Please design the seal under the base of a floor-standing welding robot. A flat steel plate, 359 mm across and 2 mm thick, closes the base from below. It must keep out dust and splashes to IP54, and it comes off when the base drive is changed.

Measured from the base's axis, the cast base offers a flat machined landing from 336 mm diameter out to a recess wall at 360 mm. Eight M4 screws on a 349 mm circle hold the plate, the first 22.5° from straight ahead. The plate's upper face should end up 0.6 to 1 mm below the landing. Some gear grease may reach the joint. We build 400 robots a year.

The joint is flat, wide and lightly clamped, so a flat ring cut from sheet will do. NBR stands the grease. Laser cutting needs no tool, which suits 400 a year.

The sheet is 1 mm thick and is squeezed to about 0.8 mm, inside the gap allowed. The outside is 359 mm, like the plate, so it lies inside the 360 mm recess. The inside is 339 mm, which keeps the whole band on the landing that begins at 336 mm.

That makes a band 10 mm wide, centred on the 349 mm screw circle. The eight 4.5 mm holes leave 2.75 mm of rubber on each side, so the seal runs unbroken both inside and outside the screws. The screws also hold the ring in place, so it needs no glue and comes away with the plate.

CAD program (CadQuery, mm):

```python
"""Bottom gasket."""

import cadquery as cq

GASKET = 1  # flat gaskets, free
CLEARANCE = {3: 3.4, 4: 4.5, 5: 5.5, 6: 6.6, 8: 9, 10: 11, 12: 13.5, 16: 18}

BOTTOM_PLATE, BOTTOM_PCD = 359, 349

band = (
    cq.Workplane("XY")
    .circle(BOTTOM_PLATE / 2)
    .circle(BOTTOM_PCD - BOTTOM_PLATE / 2)
    .polarArray(BOTTOM_PCD / 2, 22.5, 360, 8)
    .circle(CLEARANCE[4] / 2)
    .extrude(GASKET)
)

result = band
```
